- Holds a bus servo, horn down, on a flat link of a small robot; the next link turns just under it.
- Datum: output axis in the lower flange face, x toward the servo's nose.
- Servo: 32 mm between flange faces, rear at x = −38.5. M2 nuts in both faces at x = −14.5, y = ±13.5, and in the lower face at x = −36, y = ±8. Covers and cable guides up to 20 mm wide stand proud of both faces, from x = −31.5 forward.
- Link's seat 3 mm below the datum: holes for 2.9 mm screws at x = −41.6, y = ±12, holes at x = −36, y = ±8 for M2 screws that pass from under the link through the bracket into the servo's nuts, and a tongue 21 mm wide, 1.2 high, with its rear at x = −32.3.
- The turning link's top is 5 mm below the datum.
- Torque 1.5 N·m about the axis, or 1.4 N·m of bending about y when the robot is lifted.
- Six a year, used dry and indoors.

A C shape slides over the servo from behind and reaches both flange faces. It is 32.1 mm inside; the 3 mm arms spring by the last 0.1 mm as the screws close them. Each arm is a fork with a 21.4 mm opening, which clears the 20 mm covers and also fits over the seat's tongue.

The back wall is 5.8 mm thick because two 2.9 mm screws enter it from below, in 2.4 mm pilot holes. On the lower arm the M2 heads sit 1.4 mm deep. Left proud, their 2 mm would fill the whole gap to the turning link.

I print it in PLA with the back wall on the bed, so the forks need no supports. Across their layers the arms take 1.5 N·m over screws 27 mm apart: 28 N a prong, or 2.5 MPa on the recess's 11 mm², against 15 allowed. Lifting bends the back wall to 1,400 / 202 = 7 MPa.

The part in CadQuery (millimetres):

```python
"""Servo bracket."""

import math
import cadquery as cq

CASE_HEIGHT = 32
HOLE_ROW, HOLE_FIRST, HOLE_PITCH = 13.5, 6.5, 8
SIDE_HOLES = [[(-HOLE_FIRST - k * HOLE_PITCH, side * HOLE_ROW) for side in (-1, 1)] for k in range(4)]
END_HOLES = [(-36, -8), (-36, 8)]
BRACKET_SCREWS = SIDE_HOLES[1]
LEAD_IN = 0.3
M2_HOLE = 2.3
M2_BORE = 4.4
M2_HALF_SUNK = 1.4
TAPPING_PILOT = 2.4
PILOT_DEEP = 8.4
WIDTH = 36
BRACKET_BACK, BRACKET_WALL, ARM, ARM_TIP, BRACKET_CORNER = 44.5, 5.8, 3, 10.8, 2
BRACKET_PLAY = 0.1  # the arms spring by the print's 0.2, and their screws close the gap
WINDOW_BACK, WINDOW_WIDTH = 32.5, 21.4
WALL_SCREWS = [(BRACKET_WALL / 2 - BRACKET_BACK, side * 12) for side in (-1, 1)]
AHEAD = (False, True, False)


def head_recess(places):
    """Shallow seats for screw heads, open toward the middle."""
    return (
        cq.Workplane("XY", origin=(0, 0, -ARM))
        .pushPoints([(x, y - math.copysign(M2_BORE / 2, y)) for x, y in places])
        .slot2D(2 * M2_BORE, M2_BORE, 90)
        .extrude(M2_HALF_SUNK)
    )


def c_frame():
    """A back wall and two forked arms over the servo's flanges, with the AX-12A hole pattern."""
    inside = CASE_HEIGHT + BRACKET_PLAY
    height = inside + 2 * ARM
    body = (
        cq.Workplane("XY", origin=(-BRACKET_BACK, 0, -ARM))
        .box(BRACKET_BACK - ARM_TIP, WIDTH, height, centered=AHEAD)
        .edges("|Y and <X")
        .fillet(BRACKET_CORNER)
    )
    gap = cq.Workplane("XY", origin=(BRACKET_WALL - BRACKET_BACK, 0, 0)).box(
        BRACKET_BACK, WIDTH + 2, inside, centered=AHEAD
    )
    window = (
        cq.Workplane("XY", origin=(-WINDOW_BACK, 0, -ARM))
        .box(BRACKET_BACK, WINDOW_WIDTH, height, centered=AHEAD)
        .edges("|Z")
        .fillet(0.5)
    )
    holes = (
        cq.Workplane("XY", origin=(0, 0, -ARM))
        .pushPoints(END_HOLES + [hole for pair in SIDE_HOLES[1:] for hole in pair])
        .circle(M2_HOLE / 2)
        .extrude(height)
    )
    return body.cut(gap).cut(window).cut(holes).cut(head_recess(BRACKET_SCREWS))


def fork_mouth(part):
    """The inner edges of the arms' tips, which lead the servo in."""
    return part.edges("|Y").edges(">X").filter(lambda e: -0.5 < e.Center().z < CASE_HEIGHT + 0.5)


pilots = (
    cq.Workplane("XY", origin=(0, 0, -ARM))
    .pushPoints(WALL_SCREWS)
    .circle(TAPPING_PILOT / 2)
    .extrude(PILOT_DEEP)
)

result = fork_mouth(c_frame()).chamfer(LEAD_IN).cut(pilots)
```
